A toy robot's head tilts on a crossbar, and an ear closes the bar's left end. The ear stays still while the head moves beside it.

From the bar's axis and the ear's inner face:
- the bar is round, 3 mm in diameter, and reaches 2.2 mm outward from the inner face;
- a key on the bar is 1 mm wide and rises to 2 mm from the axis. It leans 26° forward from upright;
- the head's edge passes 0.3 mm inboard of the inner face, so nothing may stick out there.

The ear must be easy to see from the side and give the robot some character, with a shape that points up and back. It has to keep its angle when touched. Children push it on and pull it off with at most 40 N. We need 100,000 a year, for dry use.

It is a round ABS disc, 10.2 mm in diameter and 3.6 mm thick, with a low cap on its outer face and a fin that points up and back. Its centre sits 2.6 mm above the bar. The inner face is flat and clears the moving head.

The socket for the bar is 2.2 mm deep, with 0.1 mm of play and three gripping ribs. A slot of 1.1 mm takes the key and is turned 26° forward with it, so the ear can only go on at its right angle and can't turn.

A solid disc would be thick for moulding. It is cored above the socket, and the fin is hollowed from behind. Those two hollows alone leave a solid lump about 3.8 mm thick behind the socket, next to walls of 1.4 mm, and one of about 3.1 mm ahead of it. Such lumps cool slowly and can leave sink marks on the outer face. So the ear has two more hollows, each 2.6 mm deep from the inner face: one 2 mm in diameter, centred 3.2 mm behind the bar's axis and 1.2 mm above it, and one 1.4 mm in diameter, centred 2.9 mm ahead of the axis and 2 mm above it. The thickest solid left is about 2.4 mm, and the walls round the two hollows are at least 0.8 mm, except at the socket's mouth, where the lead-in thins the wall to the hollow behind it to about 0.5 mm. All four hollows open toward the inner face, out of sight from the side.

The mould parts at the outer edge, with the socket and hollows in the core. The gate is underneath.

The model, in FreeCAD:

```python
"""Left ear."""

import FreeCAD as App
import Part
from FreeCAD import Vector
from math import atan2, degrees, radians, tan

DRAFT = 1
CORE_DRAFT = 0.6
FIT = 0.1  # play of a push fit's wall, on the diameter
CRUSH = 0.15
RIB_ANGLE, RIB_LAND, RIB_RAMP, RIB_L = 60, 0.04, 15, 4  # slim ribs: 10 to 30 N seats or draws a piece, and the wall sees under 20 MPa
LEAD_IN = 0.3
CHEST, CHEST_TOP = 17.6, 20.4
APEX = (3.5, 27.4)
SLOPE = degrees(atan2(APEX[1] - CHEST_TOP, CHEST - APEX[0]))
BAR = 3  # diameter of the crossbar
CROSSBAR_KEY_W, CROSSBAR_KEY_H, EAR_SOCKET = 1, 0.5, 2.2
EAR_D, EAR_T, EAR_CAP_D, EAR_CAP_T, EAR_AT, EAR_FIN_T = 10.2, 3.6, 7.2, 0.4, (-0.5, 2.6), 2
EAR_FIN = ((-5.2, 0.6), (-8.8, 6.4), (-5.2, 7.4), (-0.4, 4.6))

Z = Vector(0, 0, 1)


def socket(d, depth, lead_in=LEAD_IN):
    """The room of a round hole that goes down from the XY plane, with a lead-in at its mouth."""
    hole = Part.makeCylinder(d / 2, depth, Vector(0, 0, -depth))
    deep = 1.5 * lead_in
    mouth = Part.makeCone(d / 2 + lead_in - deep, d / 2 + lead_in, deep, Vector(0, 0, -deep))
    return hole.fuse(mouth)


def cored(at, d, depth):
    """The room of a drafted hole that goes down from the XY plane and ends at the size d."""
    mouth = d + 2 * depth * tan(radians(CORE_DRAFT))
    return Part.makeCone(d / 2, mouth / 2, depth, Vector(*at, -depth))


def crush_ribs(d, start, end, angles, crush=CRUSH):
    """Ribs round a peg of the size d, between two depths under the XY plane; each begins with a ramp."""
    crest, height, flank = (d - crush) / 2, 0.25, tan(radians(RIB_ANGLE / 2))
    half = RIB_LAND / 2 + height * flank
    tip = Vector(crest - RIB_LAND / 2 / flank, 0, -end)
    profile = Part.makePolygon([tip, Vector(crest + height, -half, -end), Vector(crest + height, half, -end), tip])
    rib = Part.Face(profile).extrude(Vector(0, 0, end - start))
    ribs = [rib.rotated(Vector(), Z, angle) for angle in angles]

    ramp = 0.2 / tan(radians(RIB_RAMP))
    bore = Part.makeCylinder(crest, end - start, Vector(0, 0, -end))
    cone = Part.makeCone(crest - 0.05, crest + 0.15, ramp, Vector(0, 0, -start - ramp))
    for tool in (bore, cone):
        tool.rotate(Vector(), Z, 15)
    return [rib.cut(bore).cut(cone) for rib in ribs]


def push_socket(d, depth, lead_in=LEAD_IN):
    """The room for a peg of the size d: the wall has play; three straight ribs alone grip."""
    room = socket(d + FIT, depth, lead_in)
    for rib in crush_ribs(d, max(lead_in, depth - RIB_L), depth, (0, 120, 240)):
        room = room.cut(rib)
    return room


def outline(corners, z, inset=0):
    """A counterclockwise outline at the height z, moved inwards by the inset; a corner is (x, y, radius)."""
    points = [Vector(x, y, z) for x, y, _ in corners]
    starts, ends, arcs = [], [], []
    for i, (_, _, radius) in enumerate(corners):
        point, following = points[i], points[(i + 1) % len(points)]
        n1 = Z.cross(point - points[i - 1]).normalize()
        n2 = Z.cross(following - point).normalize()
        inwards = (n1 + n2) * (1 / (1 + n1.dot(n2)))
        if radius:
            centre, r = point + inwards * radius, radius - inset
            start, end = centre - n1 * r, centre - n2 * r
            middle = centre - (n1 + n2).normalize() * r
            arcs.append(Part.Arc(start, middle, end).toShape())
        else:
            start = end = point + inwards * inset
            arcs.append(None)
        starts.append(start)
        ends.append(end)
    edges = []
    for i, arc in enumerate(arcs):
        if arc:
            edges.append(arc)
        edges.append(Part.LineSegment(ends[i], starts[(i + 1) % len(starts)]).toShape())
    return Part.Wire(edges)


def slot(x, y, length, width, z, inset=0):
    """The outline of a slot along x, centred on (x, y), moved inwards by the inset."""
    a, r = (length - width) / 2, width / 2 - inset
    p1, p2 = Vector(x - a, y - r, z), Vector(x + a, y - r, z)
    p3, p4 = Vector(x + a, y + r, z), Vector(x - a, y + r, z)
    return Part.Wire([
        Part.LineSegment(p1, p2).toShape(),
        Part.Arc(p2, Vector(x + a + r, y, z), p3).toShape(),
        Part.LineSegment(p3, p4).toShape(),
        Part.Arc(p4, Vector(x - a - r, y, z), p1).toShape(),
    ])


fin = [(EAR_AT[0] + x, EAR_AT[1] + y) for x, y in EAR_FIN]
part = Part.makeCone(EAR_D / 2, EAR_D / 2 - EAR_T * tan(radians(DRAFT)), EAR_T, Vector(*EAR_AT, -EAR_T))

corners = [(*EAR_AT, 0), (*fin[3], 0), (*fin[2], 0.6), (*fin[1], 0.6), (*fin[0], 0)]
blade = Part.makeLoft([
    outline(corners, -EAR_T),
    outline(corners, EAR_FIN_T - EAR_T, EAR_FIN_T * tan(radians(DRAFT))),
], True, True)
cap = Part.makeCone(EAR_CAP_D / 2 - 0.1, EAR_CAP_D / 2 + 0.2, EAR_CAP_T, Vector(*EAR_AT, -EAR_T - EAR_CAP_T))
part = part.fuse(blade).fuse(cap).removeSplitter()

# hollow behind the fin
points = [Vector(EAR_AT[0] + x, EAR_AT[1] + y, EAR_FIN_T - EAR_T) for x, y in ((-5, 2.6), (-3, 4.9), (-5.4, 6.2), (-7, 5.7))]
hollow = Part.Face(Part.makePolygon(points + points[:1])).extrude(Vector(0, 0, 1 - EAR_FIN_T))
part = part.cut(hollow)

# cored out above the socket
depth = EAR_T - 1
core = Part.makeLoft([
    slot(EAR_AT[0], EAR_AT[1] + 1.8, 6, 3, 0),
    slot(EAR_AT[0], EAR_AT[1] + 1.8, 6, 3, -depth, depth * tan(radians(DRAFT))),
], True, True)
part = part.cut(core)

for at, d in (((-3.2, 1.2), 2), ((2.9, 2), 1.4)):  # cored out behind and ahead of the socket, against sink marks
    part = part.cut(cored(at, d, EAR_T - 1))

part = part.cut(push_socket(BAR, EAR_SOCKET))
key_w = CROSSBAR_KEY_W + 0.1
key = Part.makeBox(key_w, BAR / 2 + CROSSBAR_KEY_H + 0.1, EAR_SOCKET, Vector(-key_w / 2, 0, -EAR_SOCKET))
key.rotate(Vector(), Z, -SLOPE)
part = part.cut(key)

result = part.removeSplitter()
Part.show(result)
```
